The thumb piece that opens the film door of a pocket camera. 200,000 a year.

- It sits over the door's rounded top rear edge (radius 3 mm), in a recess 1.0 mm deep and 19.2 mm long. The recess runs 6.1 mm down the back and 5.8 mm forward along the top.
- Datum, with left and right as seen from the camera's front: the right-hand end of a slot through the recess floor. The slot is 9.0 mm long and 1.9 mm high, centred 4.4 mm below the case top. The recess runs from 13 mm left of the datum to 6.2 mm right.
- Inside the door lies a bolt 1.2 mm thick, its rear face 2.3 mm in from the case back. It has 1.3 mm holes 1.0 and 6.4 mm left of the datum, level with the slot.
- The thumb moves latch and bolt 1.7 mm left against a spring of 2.2 N, rising to 4.1 N. The slot's end must stop them.
- Bare thumbs, pocket dust.

The thumb needs something to push, and the bolt must follow without play, so cap, key and pins are one black ABS moulding.

The cap wraps the case edge as a 1.3 mm shell. It stands 0.4 mm proud and clears the recess floor by 0.1 mm. At 15.8 mm long it has room for its stroke in the 19.2 mm recess. Eleven grooves, 0.3 mm deep at 1.3 mm pitch, run across the push and give grip.

A key 7.3 mm long and 1.7 mm high passes through the slot. The slot's 9.0 mm less 7.3 mm gives exactly the 1.7 mm of travel, so no other stop is needed.

Two 1.2 mm studs go through the bolt and are staked over. At 4.1 N they see 4.1/2.26 = 1.8 MPa in shear. Two studs also keep the bolt from turning.

The part in FreeCAD (millimetres):

```python
"""Door latch.

X runs to the right as seen from the camera's front, Y from the front to the back, Z up.
The brief's datum, the slot's right-hand end, lies at X = 42, Z = 25.5; the case back is at Y = 57."""

import math

import FreeCAD as App
import Part
from FreeCAD import Vector

LENGTH = 162
DEPTH = 57
HEIGHT = 30
DRAFT = 0.6
RIM = 8
SWELL = 0.45
EDGE = 3
STUD = 1.2
STUD_HEAD = (1.9, 0.45)
LATCH_CAP = (32.2, 48)
LATCH_KEY = (34.7, 42)
LATCH_FRONT = 51.4
BOLT_Y = (53.5, 54.7)
LATCH_STUDS = [(35.6, 25.5), (41, 25.5)]


def about(middle, size):
    return middle - size / 2, middle + size / 2


def pad(x, y, z, way):
    """A block between limits that narrows by the draft along way, "+Y" or "-Y"."""
    narrowing = (y[1] - y[0]) * math.tan(math.radians(DRAFT))
    front, back = (0, narrowing) if way == "+Y" else (narrowing, 0)
    return Part.makeWedge(
        x[0] + front, y[0], z[0] + front, z[0] + back, x[0] + back,
        x[1] - front, y[1], z[1] - front, z[1] - back, x[1] - back,
    )


def hull(inset):
    """The case's rounded outside behind the front cover, or a surface that far inside it."""
    block = pad((inset, LENGTH - inset), (RIM, DEPTH - inset), (inset - SWELL, HEIGHT + SWELL - inset), "+Y")
    # The latch reaches only the top back edge
    top_back = max(block.Edges, key=lambda edge: edge.CenterOfMass.y + edge.CenterOfMass.z)
    return block.makeFillet(EDGE - inset, [top_back])


def skin(outer, inner):
    """What lies between two such surfaces."""
    return hull(outer).cut(hull(inner))


cap = skin(-0.4, 0.9).common(pad(LATCH_CAP, (LATCH_FRONT, DEPTH + 1), (24.1, HEIGHT + 1), "+Y"))

groove_skin = skin(-1, -0.1)
for k in range(11):
    groove = pad(about(sum(LATCH_CAP) / 2 + (k - 5) * 1.3, 0.65), (51, DEPTH + 1), (23, HEIGHT + 2), "-Y")
    cap = cap.cut(groove_skin.common(groove))

key = Part.makeBox(
    LATCH_KEY[1] - LATCH_KEY[0],
    56.3 - BOLT_Y[1],
    1.7,
    Vector(LATCH_KEY[0], BOLT_Y[1], 25.5 - 1.7 / 2),
)

# Studs through the bolt, staked to a head
studs = [
    Part.makeCylinder(STUD / 2, BOLT_Y[1] - BOLT_Y[0], Vector(x, BOLT_Y[1], z), Vector(0, -1, 0))
    for x, z in LATCH_STUDS
]
heads = [
    Part.makeCylinder(STUD_HEAD[0] / 2, STUD_HEAD[1], Vector(x, BOLT_Y[0], z), Vector(0, -1, 0))
    for x, z in LATCH_STUDS
]

result = cap.multiFuse([key] + studs + heads).removeSplitter()
Part.show(result)
```
